A small interface module stands on top of a servo motor and can be turned by the fitter. The piece between them carries it and lets its signal leads through.

- Datum: centre of the motor's seat, z = 0, a flat 30 mm wide with a 12 mm lead hole.
- Four M3 screws come down from above on a 22.6 mm square, into the seat.
- The module's 14 mm neck enters 15.5 mm from above. It has an O-ring 12 mm below this piece's top and a 4 mm wide locking groove 5 mm below the top.
- The motor's body beside the seat rises to z = 19.2, and the module must turn above it. It stands on the +x side only, 1.5 mm from this piece.
- Once set, the module must resist 1 N m from a pull on its cable.
- Splash-proof at both ends.
- 6,000 a year.

The height has to lift the module clear of the body beside the seat. At 22 mm the top stands 2.8 mm above it, and the neck still has its full 15.5 mm of guidance.

It is a 30 mm square block of 6061-T6, milled from sawn stock. A 14 mm bore runs right through, guiding the neck and passing the leads. Four 3.4 mm holes take the screws.

Underneath, a round recess 21 mm across and 1.15 mm deep holds a 1.5 mm O-ring round the lead hole, inside the four screws.

An M4 set screw enters from the +y side, clear of the motor's body, at z = 17, in line with the neck's groove. At 1 N m it presses with about 1/(0.2 × 0.004) = 1,250 N. With friction of 0.1 on both sides of the neck, that holds some 1.7 N m. The screw sits above the neck's O-ring, so its thread needs no seal. But the O-ring must slide past the screw's hole on its way down. It stands some 0.35 mm proud of the neck's bore all round, and a sharp edge there could cut it. So the hole's edge inside the bore has a 0.5 mm radius, which reaches deeper than the ring stands out. It is cut after the thread, so that no burr is left.

The part in FreeCAD (millimetres):

```python
"""Pedestal."""

import FreeCAD as App
import Part
from FreeCAD import Vector

LEAD_IN = 0.7
CLEARANCE_HOLE = {2.5: 2.9, 3: 3.4, 4: 4.5, 5: 5.5, 6: 6.6, 10: 11}
CORD_DEPTH = 1.15
PEDESTAL, PEDESTAL_H, PEDESTAL_CORNER, PEDESTAL_EDGE = 30, 22, 0.5, 0.3
MODULE_SCREWS = 22.6
NECK_D = 14
LOCK_GROOVE = (5, 4, 0.6)
SET_SCREW_Z, FACE_GLAND = PEDESTAL_H - LOCK_GROOVE[0], 21


def square(pitch, centre=(0, 0)):
    return [(centre[0] + a * pitch / 2, centre[1] + b * pitch / 2) for a, b in ((1, 1), (-1, 1), (-1, -1), (1, -1))]


def bore(d, z, way, depth, lead=LEAD_IN):
    """A flat-bottomed bore from the face at z, with a lead-in."""
    axis = Vector(0, 0, way)
    cone = Part.makeCone(d / 2 + lead + 1, d / 2, lead + 1, Vector(0, 0, z - way), axis)
    return cone.fuse(Part.makeCylinder(d / 2, depth - lead, Vector(0, 0, z + way * lead), axis))


part = Part.makeBox(PEDESTAL, PEDESTAL, PEDESTAL_H, Vector(-PEDESTAL / 2, -PEDESTAL / 2, 0))
part = part.makeChamfer(PEDESTAL_CORNER, [e for e in part.Edges if e.BoundBox.ZLength > PEDESTAL_H / 2])
part = part.makeChamfer(PEDESTAL_EDGE, [e for e in part.Edges if e.CenterOfMass.z > PEDESTAL_H - 0.01])
# Bore for the module's neck, and gland for the O-ring underneath
part = part.cut(bore(NECK_D, PEDESTAL_H, -1, PEDESTAL_H))
part = part.cut(Part.makeCylinder(FACE_GLAND / 2, CORD_DEPTH))
for x, y in square(MODULE_SCREWS):
    part = part.cut(Part.makeCylinder(CLEARANCE_HOLE[3] / 2, PEDESTAL_H, Vector(x, y, 0)))
# M4 set screw, tightened to 1 N m, that locks the swivel outside the neck's seal
part = part.cut(Part.makeCylinder(2, PEDESTAL, Vector(0, 0, SET_SCREW_Z), Vector(0, 1, 0)))
# Its edge in the bore is rounded after tapping, since the neck's O-ring slides past it
mouth = Vector(0, NECK_D / 2, SET_SCREW_Z)
part = part.makeFillet(0.5, [e for e in part.Edges if e.CenterOfMass.distanceToPoint(mouth) < 1])

result = part
Part.show(result)
```
